Front half of a hand-tilted camera housing under a toy drone's nose. Datum: tilt axis along x, z along the lens, y up, in mm.

- The rear half meets it at z 0, held by 1.7 mm tapping screws at (6.2, −4.1) and (−6.2, 4.1).
- Camera module: 6 × 6 body from z 1 to 4, a 5.6 round shoulder to z 6.8, a 3.8 barrel to z 7.8. It must point straight.
- Clear window, 10.6 across and 0.5 thick, seated at z 8.
- Yoke trunnions, 4 thick, from x ±8.3 to ±13.2, where the yoke's faces begin. An O-ring 4 × 1 sits on each at x ±9.8 and must give friction.
- Yoke keys, 1.2 thick, lie behind the axis at z −5.1 to −1, outside x ±11.4. This half must stop on them at 90° lens-down.
- Level, the nose above leaves y 18.2 and x ±9.7.
- Knocks and 1 m falls.
- 100,000 a year.

Every feature here faces along the lens, so the part is pulled that way from a plain two-plate mould. PP at 0.8 mm keeps the nose light and tough.

The module's barrel presses into a bore of 3.72 mm, with its shoulder seated at z 6.8. Those two faces set the lens's aim.

The window lies in a seat with 0.15 mm of play round it. A hot tool then lays the seat's rim 0.3 mm over its edge, which holds it without glue near the lens. Moulded already laid over, the rim would be an undercut of 0.45 mm and would shut the window out, so the seat is moulded straight, 10.9 mm across, up to z 9.7; that gives the tool enough rim to lay over.

Each side drum holds half of a trunnion bearing and half of an O-ring groove. The groove leaves 0.8 mm for the 1 mm cord, so a 20% squeeze gives the friction. The drums end at x ±12.9, clear of the yoke's faces. Solid from x ±8.3 to ±11.1, each would be 2.8 mm of PP, 3.5 times the wall, which would sink and cool slowly round the bearing. So each is cored between x ±9.1 and ±10.3: from the front down to z 3.6, and from the z 0 face 2.8 mm deep at y ±3.6 to ±5. That leaves 0.8 mm over the O-ring's groove.

A lug in each drum meets the underside of the yoke's key at 90°. The upper screw boss is joined to the top wall for support. A slit between each boss and its side wall would be 8.7 mm deep, 0.34 mm wide at z 0 and 0.03 mm at its floor, and the steel that forms it would break. So both slits are filled over their full depth: from y −5.4 to −2.8 at the lower boss, and from the upper boss's block down to y 2.8. The housing's crown reaches y 17, and carries two open cells above the lens.

The model, in build123d:

```python
"""Camera front."""

import math
from build123d import *

CASE_WALL = 0.8  # PP
STOUT = 1.0  # rims of the side drums
RIB = 1.1
DRAFT = 1.0
FINE_DRAFT = 0.6  # ribs and long bores
PLAY = 0.15
PRESS = 0.08
SIDES = (1, -1)
PILOT_D = 1.3
BOSS_D = 3.5
CAM_HALF, CAM_FOOT, CAM_TOP, CAM_CROWN = 9.1, -10.7, 6.8, 17
CAM_FRONT, CAM_BACK = 9.5, -6.5
BEZEL, LENS_D, LENS_Z = (7.8, -7.6, 6.2), 11.7, 8
MODULE_Z, BARREL_D = 6.8, 3.8  # shoulder and lens barrel of the camera module
WINDOW_D = 10.6
WINDOW_SEAT_R, WINDOW_RIM_Z = WINDOW_D / 2 + PLAY, 9.7  # the seat is moulded straight up to here, and its rim is hot-staked over the window's edge later
CAM_CELLS = (0.5, 8.1, 7.3, 16)
CAM_SCREWS = [(6.2, -4.1), (-6.2, 4.1)]
CHEEK_R, CHEEK_END = 6.3, 12.9
TRUNNION_D, BEARING_WALL, RING_AT, RING_CORD = 4, (CAM_HALF - CASE_WALL, 11.1), 9.8, 1  # O-ring 4 x 1
KEY_T = 1.2
CUT, KEEP = Mode.SUBTRACT, Mode.INTERSECT


def slope(angle):
    return math.tan(math.radians(angle))


def polar(radius, angle):
    return radius * math.cos(math.radians(angle)), radius * math.sin(math.radians(angle))


def outline(corners):
    """A sketch through corners (x, y, radius), anticlockwise, to be drawn at any inset and height."""
    def wire(inset=0.0, z=0.0):
        points, runs = [Vector(c[0], c[1], z) for c in corners], []
        for k, point in enumerate(points):
            a, b = (point - points[k - 1]).normalized(), (points[(k + 1) % len(points)] - point).normalized()
            turn = math.atan2(a.cross(b).Z, a.dot(b))
            inward = Vector(-a.Y - b.Y, a.X + b.X).normalized()
            point += inward * (inset / math.cos(turn / 2))
            if len(corners[k]) < 3:
                runs.append([point])
                continue
            radius = max(corners[k][2] - inset * math.copysign(1, turn), 0.2)
            reach = radius * math.tan(abs(turn) / 2)
            runs.append([point - a * reach, point + inward * math.copysign(radius / math.cos(turn / 2) - radius, turn), point + b * reach])
        edges = []
        for run, following in zip(runs, runs[1:] + runs[:1]):
            edges += [Edge.make_three_point_arc(*run)] if len(run) > 1 else []
            edges.append(Edge.make_line(run[-1], following[0]))
        return Wire(edges)
    return wire


def oblong(x0, x1, y0, y1, radius=None):
    (x0, x1), (y0, y1) = sorted((x0, x1)), sorted((y0, y1))
    return outline([(x, y, radius) if radius else (x, y) for x, y in ((x0, y0), (x1, y0), (x1, y1), (x0, y1))])


def tiers(*wires, mode=Mode.ADD):
    """A straight-sided loft through outlines."""
    add(Solid.make_loft(wires, ruled=True), mode=mode)


def pad(sketch, z0, z1, inset=0.0, draft=DRAFT, mode=Mode.ADD, edge=0.0):
    """A drafted extrusion that is widest at z0, with its far edge chamfered."""
    lean, way = abs(z1 - z0) * slope(draft), math.copysign(1, z1 - z0)
    ends = [sketch(inset + lean, z1 - way * edge), sketch(inset + lean + edge, z1)] if edge else [sketch(inset + lean, z1)]
    tiers(sketch(inset, z0), *ends, mode=mode)


def block(x0, x1, y0, y1, z0, z1, draft=0.0, mode=Mode.ADD):
    pad(oblong(x0, x1, y0, y1), z0, z1, draft=draft, mode=mode)


def turned(profile, mode=Mode.ADD, arc=360, start=0):
    """A profile (radius, z) revolved about z."""
    add(Solid.revolve(Face(Wire.make_polygon([(*polar(r, start), z) for r, z in profile])), arc, Axis.Z), mode=mode)


def boss(d, z0, z1, draft=DRAFT, mode=Mode.ADD):
    """A round boss that is d across at z0 and narrows toward z1."""
    turned([(0, z0), (d / 2, z0), (d / 2 - abs(z1 - z0) * slope(draft), z1), (0, z1)], mode)


def bore(d, z0, z1, draft=0.0, lead=0.0):
    """A hole from its mouth at z0, with a lead-in."""
    mouth = [(d / 2 + lead, z0), (d / 2, z0 + math.copysign(lead, z1 - z0))] if lead else [(d / 2, z0)]
    turned([(0, z0), *mouth, (d / 2 - abs(z1 - z0) * slope(draft), z1), (0, z1)], CUT)


def screw_boss(face, root, depth, draft=DRAFT):
    """A boss from the wall at root to its face, cored for a tapping screw."""
    boss(BOSS_D + 2 * abs(face - root) * slope(draft), root, face, draft)
    bore(PILOT_D + 0.05, face, face + math.copysign(depth, root - face), FINE_DRAFT + 0.1, 0.25)


def on_tilt_axis():
    return Locations(*[Plane((0, 0, 0), x_dir=(0, 1, 0), z_dir=(s, 0, 0)) for s in SIDES])


def camera_cheeks(way):
    """Half of each side drum, with its bearing, the groove for its O-ring and a stop for the yoke's key."""
    inner, outer = BEARING_WALL
    ring = TRUNNION_D / 2 + 0.8 * RING_CORD
    with BuildPart() as cheeks:
        with on_tilt_axis():
            turned([(0, CAM_HALF - 0.5), (CHEEK_R, CAM_HALF - 0.5), (CHEEK_R, CHEEK_END - 0.1), (CHEEK_R - STOUT, CHEEK_END), (CHEEK_R - STOUT, outer + 0.1), (0, outer - 0.1)])
        for s in SIDES:
            if way > 0:
                block(s * (outer - 0.5), s * (CHEEK_END - 0.2), -CHEEK_R + 0.5, -CHEEK_R + 2.6, KEY_T / 2, CHEEK_R - 1.6)
            else:
                block(s * (outer - 0.5), s * (CHEEK_END - 0.2), KEY_T / 2, KEY_T / 2 + RIB, -TRUNNION_D / 2 - 0.6, -CHEEK_R + 0.5)
        with Locations(Plane((0, 0, 0), z_dir=(1, 0, 0))):
            turned([(0, -20), (CHEEK_R, -20), (CHEEK_R, 20), (0, 20)], KEEP)
        block(-20, 20, -20, 20, 0, 20 * way, mode=KEEP)
        for s in SIDES:  # cores over the O-ring's groove and on both sides of it, so that the drum doesn't sink
            block(s * (CAM_HALF - 1), s * (outer - CASE_WALL), -CHEEK_R - 1, CHEEK_R + 1, way * (CHEEK_R + 1), way * (ring + CASE_WALL), DRAFT, CUT)
            for t in SIDES:
                block(s * CAM_HALF, s * (outer - CASE_WALL), t * (ring + CASE_WALL), t * (CHEEK_R - 1.3), -way, way * ring, DRAFT, CUT)
    add(cheeks.part)
    with on_tilt_axis():
        bore(TRUNNION_D + 0.2, inner - 0.3, CHEEK_END)
        turned([(0, RING_AT - 0.65), (ring, RING_AT - 0.6), (ring, RING_AT + 0.6), (0, RING_AT + 0.65)], CUT)


def camera_case(way, inset):
    """The case in front of the tilt axis (1) or behind it (-1), with its lower edge bevelled."""
    depth = CAM_FRONT if way > 0 else CAM_BACK
    top = CAM_CROWN if way > 0 and not inset else CAM_TOP
    bevel = (2.4, 3.6) if way > 0 else (4, 4)
    with BuildPart() as case:
        pad(oblong(-CAM_HALF, CAM_HALF, CAM_FOOT, top, 1.5), -way * inset, depth - way * inset, inset)
        with Locations(Plane((0, CAM_FOOT + bevel[0] + 0.7 * inset, depth - way * 0.7 * inset), x_dir=(1, 0, 0), z_dir=(0, -bevel[1], way * bevel[0]))):
            block(-12, 12, -8, 8, 0, 6, mode=CUT)
    return case.part


face = CAM_FRONT + 0.5
with BuildPart() as front:
    add(camera_case(1, 0))
    pad(oblong(-BEZEL[0], BEZEL[0], BEZEL[1], BEZEL[2], 2), CAM_FRONT - 0.2, face, draft=20)
    add(camera_case(1, CASE_WALL), mode=CUT)
    boss(LENS_D + 1.4, CAM_FRONT - 0.5, MODULE_Z, 10)
    x, y = CAM_SCREWS[1]  # the upper boss is joined to the top wall
    block(-CAM_HALF + 0.5, x + 1.5, y, CAM_TOP - 0.4, CAM_FRONT - 0.5, 0, FINE_DRAFT)
    for x, y in CAM_SCREWS:  # each boss runs into its side wall: a slit there would be too thin for the mould's steel
        block(x, math.copysign(CAM_HALF - 0.5, x), y - 1.3, y + 1.3, CAM_FRONT - 0.5, 0, FINE_DRAFT)
    with Locations(*CAM_SCREWS):
        screw_boss(0, CAM_FRONT - 0.5, 6.2)
    turned([(0, LENS_Z), (WINDOW_SEAT_R, LENS_Z), (WINDOW_SEAT_R, WINDOW_RIM_Z), (LENS_D / 2, face), (0, face)], CUT)
    bore(BARREL_D - PRESS, MODULE_Z, LENS_Z, lead=0.3)
    for s in SIDES:  # two cells over the lens, each with a window
        pad(oblong(s * CAM_CELLS[0], s * CAM_CELLS[1], CAM_CELLS[2], CAM_CELLS[3], 0.8), CAM_FRONT + 0.1, CAM_FRONT - 2.5, mode=CUT)
        pad(oblong(s * CAM_CELLS[0], s * CAM_CELLS[1], CAM_CELLS[2], CAM_CELLS[3], 0.8), -1, CAM_FRONT - 2.5 - CASE_WALL, mode=CUT)
        block(s * 2.8, s * 5.4, CAM_CELLS[3] - 4.6, CAM_CELLS[3] - 1.4, 0, CAM_FRONT, mode=CUT)
    camera_cheeks(1)

result = front.part
```
